This wheel takes the drive from a 10-tooth pinion (module 0.3, shift +0.4, 9.0 mm away) at 5:1 and passes 0.75 N·m at stall to the hardened pinion it is pressed on. That pinion's seat is 2.3 mm long, with 11 module 0.4 teeth (shift +0.45) ground down to 4.7 mm across, and it ends at a shoulder. Taking the shoulder as zero, a gear lies 0.37 mm below it and another wheel 2.7 mm above; a shaft hub limits the radius to 7.8 mm. The servo's gearbox is greased, and 25,000 are needed a year.

Five to one at 9.0 mm gives 50 teeth at module 0.3, with a shift of −0.4 to match the pinion. The tips then reach a radius of 7.68 mm, just inside the hub's limit. The tooth force at stall is 750 / 7.5 = 100 N. I use the whole 2.3 mm of the seat for face width, and I case-harden the 16MnCr5, since contact with so small a pinion is severe.

A plain press fit on a 4.7 mm seat would have to carry the torque by friction. Instead the hole is broached with 11 teeth that fit over the pinion's own. Only the tips are tight, by 0.015 mm; flanks and roots have play, so the parts find each other before they grip. A 120° countersink leads them in. The rest is a plain disc, turned and then hobbed outside.

The model, in CadQuery:

```python
"""Third wheel."""

import math
import cadquery as cq

WELL_Z = 1.5  # gear deck under the output gear
STAGES = [
    (0.3, 9, 33, 0.45),  # 0.3 is the finest hob
    (0.3, 10, 46, 0.4),
    (0.3, 10, 50, 0.4),
    (0.4, 11, 45, 0.45),
]
PINIONS = [(m, pinion, shift) for m, pinion, wheel, shift in STAGES]
WHEELS = [(m, wheel, -shift) for m, pinion, wheel, shift in STAGES]
PRESSURE_ANGLE = 20
ROOT_ROUND = 0.33  # in modules
BACKLASH = 0.008  # off each tooth; 0.14 degrees at the output, and 0.33 with the play on the pins
WHEEL_WIDTHS = [1.2, 1.5, 2.3, 4.3]
TIP_PRESS, FLANK_PLAY, ROOT_PLAY = 0.015, 0.01, 0.1
WHEEL_MOUTH = 0.1
WHEEL_MOUTH_ANGLE = 120
FINAL_PIN = {"d": 2, "length": 14, "play": 0.02, "deck_z": WELL_Z, "foot_z": -0.9, "hole_z": -1.4}  # at stall 260 N at the deck, 170 N at the cover, and 83 MPa of shear
FINAL_PINION = {"gear": PINIONS[3], "pin": FINAL_PIN, "teeth_l": 4.7, "seat_d": 4.7, "seat_l": WHEEL_WIDTHS[2], "collar_d": 3.5}


def polar(radius, degrees):
    return radius * math.cos(math.radians(degrees)), radius * math.sin(math.radians(degrees))


def tip_d(gear):
    module, teeth, shift = gear
    return module * (teeth + 2 + 2 * shift)


def root_d(gear):
    module, teeth, shift = gear
    return module * (teeth - 2.5 + 2 * shift)


def flank(gear, inner_d, outer_d, thinner):
    """Radius and half the tooth's angle along one involute flank, which is radial inside the base circle."""
    module, teeth, shift = gear
    pressure = math.radians(PRESSURE_ANGLE)
    base = module * teeth / 2 * math.cos(pressure)
    at_base = (math.pi / 2 + 2 * shift * math.tan(pressure) - thinner / module) / teeth + math.tan(pressure) - pressure
    first, last = (math.sqrt(max((d / 2 / base) ** 2 - 1, 0)) for d in (inner_d, outer_d))
    rolls = [first + (last - first) * k / 4 for k in range(5)]
    involute = [(base * math.hypot(1, roll), math.degrees(at_base - roll + math.atan(roll))) for roll in rolls]
    return ([(inner_d / 2, math.degrees(at_base))] if inner_d / 2 < base else []) + involute


def toothed(gear, inner_d=None, outer_d=None, thinner=BACKLASH):
    """The outline of a spur gear with round roots, a tooth on +X."""
    module, teeth, _ = gear
    root = inner_d or root_d(gear)
    side = flank(gear, root + 2 * ROOT_ROUND * module, outer_d or tip_d(gear), thinner)
    (foot_r, foot), (tip, _), pitch = side[0], side[-1], 360 / teeth
    outline = cq.Workplane("XY").moveTo(*polar(foot_r, -foot))
    for k in range(teeth):
        middle = k * pitch
        rise = [polar(r, middle - half) for r, half in side]
        fall = [polar(r, middle + half) for r, half in reversed(side)]
        if len(side) > 5:
            outline = outline.lineTo(*rise[1])
        outline = outline.spline(rise[-5:]).threePointArc(polar(tip, middle), fall[0]).spline(fall[:5])
        if len(side) > 5:
            outline = outline.lineTo(*fall[-1])
        outline = outline.threePointArc(polar(root / 2, middle + pitch / 2), polar(foot_r, middle + pitch - foot))
    return outline.close()


def hole_sizes(pinion):
    """Minor and major diameter and tooth thinning of the hole that is pressed over a pinion's turned-down teeth."""
    return root_d(pinion["gear"]) + ROOT_PLAY, pinion["seat_d"] - TIP_PRESS, BACKLASH - FLANK_PLAY


def turned(profile):
    """A solid of revolution about Z from (diameter, z) corners."""
    return cq.Workplane("XZ").polyline([(d / 2, z) for d, z in profile]).close().revolve(360, (0, 0), (0, 1))


def wheel_mouth(pinion):
    """Rim and point of the countersink that leads the pinion's teeth into a wheel."""
    rim = pinion["seat_d"] + 2 * WHEEL_MOUTH
    return (rim, 0), (0, rim / 2 / math.tan(math.radians(WHEEL_MOUTH_ANGLE / 2)))


stage = 2
pinion = FINAL_PINION

disc = (
    toothed(WHEELS[stage])
    .extrude(WHEEL_WIDTHS[stage])
    .cut(toothed(pinion["gear"], *hole_sizes(pinion)).extrude(WHEEL_WIDTHS[stage]))
    .cut(turned([(0, 0), *wheel_mouth(pinion)]))
)

result = disc
```
